Each corner of a checkweigher's base needs a threaded seat for a levelling foot.

The foot has an M16 stem whose top is 150 mm above the ground. The base's underside must be adjustable from 100 to 150 above the ground, and a lock nut tightens against the seat from below. The seat's axis is vertical and lies in the outside face of the base's side wall, so part of it shows outside. It joins that wall, the floor plate, which is level with the base's underside, and at the front corners also the base's front face.

The machine weighs about 190 kg. On an uneven floor it may stand on two feet, which puts 190 × 9.81/2 = 932 N on each. It is hosed down daily: no water may get through the thread into the base, or stand on top of the seat. Four per machine make 1200 a year.

The foot's travel sets the length. With the base at its highest, the stem's top is only level with the base's underside. The boss therefore reaches 28 mm below it, which keeps 28 mm of thread engaged, 1.75 times the diameter. At the lowest setting the stem goes 78 mm in, and the thread is 82 deep.

The hole is blind, so water can't pass through it into the base. The boss ends 70 mm above the base's underside. Its top edge is rounded to a radius of 16 mm, which leaves a flat only 6 mm across for water to stand on.

A diameter of 38.1 leaves 11 mm of metal round the M16 thread, and plenty of surface for the welds to wall and floor. The load of 932 N is small for such a section.

It is turned from 304 stainless bar: a sawn slug is tapped, then domed. A 2 mm chamfer breaks the lower edge.

The model, in FreeCAD:

```python
"""Foot boss."""

import FreeCAD as App
import Part
from FreeCAD import Vector
from math import sqrt

Z = Vector(0, 0, 1)
PITCH = {3: 0.5, 4: 0.7, 5: 0.8, 6: 1, 8: 1.25, 10: 1.5, 16: 2}
DRILL_POINT, TAP_RUN = 0.3, 3  # a drill's cone in diameters; the hole beyond a thread in pitches
BOSS_D, BOSS_UNDER, BOSS_OVER, BOSS_DOME, BOSS_THREAD = 38.1, 28, 70, 16, 82


def drill(shape, points, face_way, diameter, depth):
    """Holes into the face that looks along face_way."""
    return shape.cut([Part.makeCylinder(diameter / 2, depth, point, -face_way) for point in points])


def blind(shape, points, face_way, diameter, depth):
    """Holes that end in the drill's point."""
    shape = drill(shape, points, face_way, diameter, depth)
    return shape.cut([
        Part.makeCone(diameter / 2, 0, DRILL_POINT * diameter, point - face_way * depth, -face_way)
        for point in points
    ])


def core(size):
    """The tap drill of a coarse thread."""
    return round(size - PITCH[size], 1)


def tap(shape, points, face_way, size, depth):
    """Blind tapped holes, drilled deeper than the thread."""
    shape = drill(shape, points, face_way, size, depth)
    return blind(shape, points, face_way, core(size), depth + TAP_RUN * PITCH[size])


r = BOSS_D / 2
dome_start = Vector(r, 0, BOSS_OVER - BOSS_DOME)
dome_mid = Vector(r - BOSS_DOME + BOSS_DOME / sqrt(2), 0, BOSS_OVER - BOSS_DOME + BOSS_DOME / sqrt(2))
dome_end = Vector(r - BOSS_DOME, 0, BOSS_OVER)

sides = Part.makePolygon([
    dome_end,
    Vector(0, 0, BOSS_OVER),
    Vector(0, 0, -BOSS_UNDER),
    Vector(r - 2, 0, -BOSS_UNDER),
    Vector(r, 0, 2 - BOSS_UNDER),
    dome_start,
])
dome = Part.Arc(dome_start, dome_mid, dome_end).toShape()
profile = Part.Face(Part.Wire(sides.Edges + [dome]))

boss = profile.revolve(Vector(0, 0, 0), Z, 360)
boss = tap(boss, [Vector(0, 0, -BOSS_UNDER)], -Z, 16, BOSS_THREAD)

result = boss
Part.show(result)
```
